Seven million a year of these will each grip one flat relay blade, 2.6 x 0.5 mm, and pass 10 A to a brass strip.

Measure from the strip's front face, on the blade's centre plane. The blade comes straight down and its tip stops 3.1 mm above the strip. The strip is 2.2 wide and 0.8 thick; the part is fixed on its front face for good. The chamber is 3.3 wide along the blade's width and 4.0 long across its thickness, and its ceiling is 7 above the strip. Its middle lies 0.6 to one side of the blade, because the next row of blades is close on the other side.

Fourteen blades leave together by hand, with 60 N at most, so each may hold back about 4.3 N. The grip must survive relay changes for years in a cabinet at 55 °C.

The part must be spring and conductor at once, so it is tinned phosphor bronze, 0.4 thick and 2.8 wide, from a progressive die. It is a U with two tongues that close on the blade 5.2 above the strip, 2.1 above the blade's tip, and flare above that to catch it.

The U is 3.8 long and stands in the middle of the chamber. Its tongues lean unequally, so that they meet 0.6 off the middle, where the blade comes. The inner bends are 0.8, twice the thickness, and leave 1.4 of flat foot for one resistance weld, 0.8 across, clear of the bends.

At rest the gap is under 0.2. A 0.5 blade then gives an estimated 4 N a tongue, and 4 x 5 / (2.8 x 0.4² / 6) = 270 MPa at the root, about half the yield of hard bronze. With friction of 0.3, pulling takes 2 x 4 x 0.3 = 2.4 N a blade. Both forces are still to be measured.

The part in FreeCAD (millimetres):

```python
"""Receptacle. The origin is the middle of its foot, on the strip's front face; z runs up toward the relay, and the blade's centre plane is at y = -0.6."""

import math

import FreeCAD as App
import Part
from FreeCAD import Vector

LEAF_T = 0.4
LEAF_W = 2.8
LEAF_R = 0.8
LEAF_SIDE = 1.7
KNEE = 2
ROOT = [(LEAF_SIDE, LEAF_T / 2), (LEAF_SIDE, KNEE)]
BLADE_TONGUES = [ROOT + [(0.8, 5.2), (1.45, 6.4)], ROOT + [(-0.5, 5.2), (0.25, 6.4)]]  # 0.17 open, for a 0.5 blade


def folded(line, thickness, radius):
    """The edge of a bent strip, from its middle line in y and z."""
    points = [Vector(0, y, z) for y, z in line]
    ways = [(b - a).normalize() for a, b in zip(points, points[1:])]
    normals = [Vector(1, 0, 0).cross(way) for way in ways]
    bend = radius + thickness / 2
    edges = []
    starts = []
    ends = []
    for offset in (-thickness / 2, thickness / 2):
        last = points[0] + normals[0] * offset
        starts.append(last)
        for i, corner in enumerate(points[1:-1]):
            half = ways[i].getAngle(ways[i + 1]) / 2
            setback = bend * math.tan(half)
            inward = (ways[i + 1] - ways[i]).normalize()
            across = (normals[i] + normals[i + 1]).normalize()
            a = corner - ways[i] * setback + normals[i] * offset
            m = corner + inward * (bend / math.cos(half) - bend) + across * offset
            b = corner + ways[i + 1] * setback + normals[i + 1] * offset
            edges.append(Part.LineSegment(last, a).toShape())
            edges.append(Part.Arc(a, m, b).toShape())
            last = b
        end = points[-1] + normals[-1] * offset
        edges.append(Part.LineSegment(last, end).toShape())
        ends.append(end)
    edges.append(Part.LineSegment(*starts).toShape())
    edges.append(Part.LineSegment(*ends).toShape())
    return Part.Face(Part.Wire(Part.sortEdges(edges)[0]))


def contact(near, far):
    """A U with two flared spring tongues."""
    edge = folded([(-y, z) for y, z in near[::-1]] + far, LEAF_T, LEAF_R)
    return edge.translated(Vector(-LEAF_W / 2, 0, 0)).extrude(Vector(LEAF_W, 0, 0))


result = contact(*BLADE_TONGUES)
Part.show(result)
```
